Behind the return piston of an acid pump is a space that must breathe. This part covers it and carries two ports for R1/4 studs, so that the breath can be piped away.

It sits on a flat aluminium face with a 25 mm hole in the middle. Heights are from that face, towards the deck, which lies at 54 mm. The tip of the 8 mm piston rod comes level with the face at the end of each suction stroke, and 2 mm past it if a stroke sensor fails. A clamping plate, 26 mm thick, holds the part down: it has a 50.2 mm hole, widened to 59.4 mm for the first 7.7 mm, and should press on this part alone. A 40 × 2 mm O-ring keeps fumes and rinse water out of the joint.

The piston is 80 mm across and moves 18 mm, about 113 times a minute each way. Pressure stays near that of the room. The air outside is at 0 to 40 °C and full of acid fumes. Plan for 600 a year.

PVDF stands the fumes without a coating and is firm enough to hold pipe threads. I turn it from bar and drill the ports.

A boss 50 mm across passes the clamping plate. It is 50 mm high, which leaves 4 mm to the deck. Its collar, 59 mm across, is 8 mm high in a recess of 7.7 mm. It therefore stands 0.3 mm proud and takes all the clamping.

Under the collar a step 44 mm wide and 1.5 mm deep squeezes the O-ring by 25%. The 36 mm bore clears the rod's tip, and at 24 mm deep it leaves a 26 mm roof for the ports.

The ports are parallel Rp1/4 threads, 14.5 mm deep, which take the tapered R1/4 studs. In the end face they could breathe, but 4 mm is no room for a stud fitting and its pipe. I therefore put them in the boss's sides, opposite each other, and turn them to the open ends between the pump's two feet.

Their axes lie 38 mm up. A 17 mm hex, 19.6 mm over its corners, then spans 28.2 to 47.8 mm. That is 1.9 mm clear of the clamping plate, whose top is at 26.3 mm, and 6.2 mm clear of the deck. The fittings go in after the plate, and before the pump is set on its deck. The threads keep 5.4 mm of wall to the end face and 7.4 mm to the bore.

An 8 mm hole runs on from each port to a 12 mm hole on the axis, which opens into the bore. Together the two 8 mm holes pass a stroke's 90 mL in 0.27 s through 100 mm², at about 3.4 m/s. The 12 mm hole has 113 mm². Two small dimples mark the end face.

The model, in CadQuery:

```python
"""Vent cap. Covers the rod's end, and lets the room behind the piston breathe."""

import cadquery as cq

PIPE_1_4_D, PIPE_1_4_DRILL = 13.16, 11.5
EDGE, CHAMFER = 0.5, 1
GROOVE_H = 1.5
BOSS_D, BOSS_H, BOSS_PORT_Z, DIMPLE_D, DIMPLE_Y = 50, 50, 38, 2.5, 2.5
COLLAR_D, COLLAR_H, BOSS_BORE, CEILING, BOSS_TAP, BOSS_PORT_H, VENT_D = 59, 8, 36, 24, 14.5, 17, 8
WAY_D, WAY_H = 12, 40  # on the axis, from the bore into the hole that joins the ports
COLLAR_SEAL_D = 44  # its O-ring keeps fumes and rinse water from the piston

dimples = [(0, DIMPLE_Y), (0, -DIMPLE_Y)]

# The ports face the open ends between the pump's feet, as the deck is too near the end face for a fitting
ports = cq.Workplane("XZ", origin=(0, BOSS_D, BOSS_PORT_Z)).circle(VENT_D / 2).extrude(2 * BOSS_D)
for d, depth in ((PIPE_1_4_DRILL, BOSS_PORT_H), (PIPE_1_4_D, BOSS_TAP)):
    port = cq.Workplane("XZ", origin=(0, depth - BOSS_D / 2, BOSS_PORT_Z)).circle(d / 2).extrude(BOSS_D)
    ports = ports.union(port).union(port.rotate((0, 0, 0), (0, 0, 1), 180))

collar = cq.Workplane("XY").circle(COLLAR_D / 2).extrude(COLLAR_H)

result = (
    cq.Workplane("XY")
    .circle(BOSS_D / 2)
    .extrude(BOSS_H)
    .faces(">Z")
    .edges()
    .chamfer(CHAMFER)
    .union(collar)
    .faces("<Z")
    .workplane()
    .cboreHole(BOSS_BORE, COLLAR_SEAL_D, GROOVE_H, CEILING)
    .faces("<Z")
    .workplane()
    .hole(WAY_D, WAY_H)
    .cut(ports)
    .faces(">Z")
    .workplane()
    .pushPoints(dimples)
    .hole(DIMPLE_D, EDGE)
)
```
